Mud off the inner edge of a rubber track gets thrown at the mounting plate beside it and packs into the plate's upper opening. Please design a cover for that opening; 40 a year.

The steel mounting plate is upright and 660 wide. Its opening is 580 wide, from 525 to 655 above the ground. The track's inner edge runs 87 out from the plate's face. Two thin steel cheeks, 652 apart, stand out from the plate to carry the cover. Their sloping edges lie on a line from the plate at height 668 to 64 out at height 520, and start about 9 below its top. The only load is mud, the odd stone and a pressure washer.

A sloping sheet sheds mud; a level one would collect it. The cheeks give the slope, 64 out over a drop of 148, so the sheet is the hypotenuse, 161 long. At 656 wide it covers both cheeks and stays just inside the mounting plate's edges.

It is 2 mm S355, so that it welds straight to the steel plate. That weighs about 1.7 kg. It carries no load from the running gear, and the cheeks back it at both ends, below a weld along its upper edge.

The lower edge ends about 21 short of the track, and it reaches just below the opening. The sheet is a plain rectangle with 2 mm corners, laser-cut flat, with no bends or holes.

CAD program (FreeCAD, mm):

```python
"""Fender. Drawn flat, from the middle of its upper edge; z = 0 is the face that lies on the cheeks."""

import math
import FreeCAD as App
import Part
from FreeCAD import Vector

MOUNT_HALF = 330
FENDER_DROP = 148
FENDER_OUT = 64
FENDER_T = 2

width = 2 * (MOUNT_HALF - 2)
height = round(math.hypot(FENDER_DROP, FENDER_OUT))

part = Part.makeBox(width, height, FENDER_T, Vector(-width / 2, -height, 0))
corners = [e for e in part.Edges if e.BoundBox.ZLength > FENDER_T / 2]
result = part.makeFillet(2, corners)
Part.show(result)
```
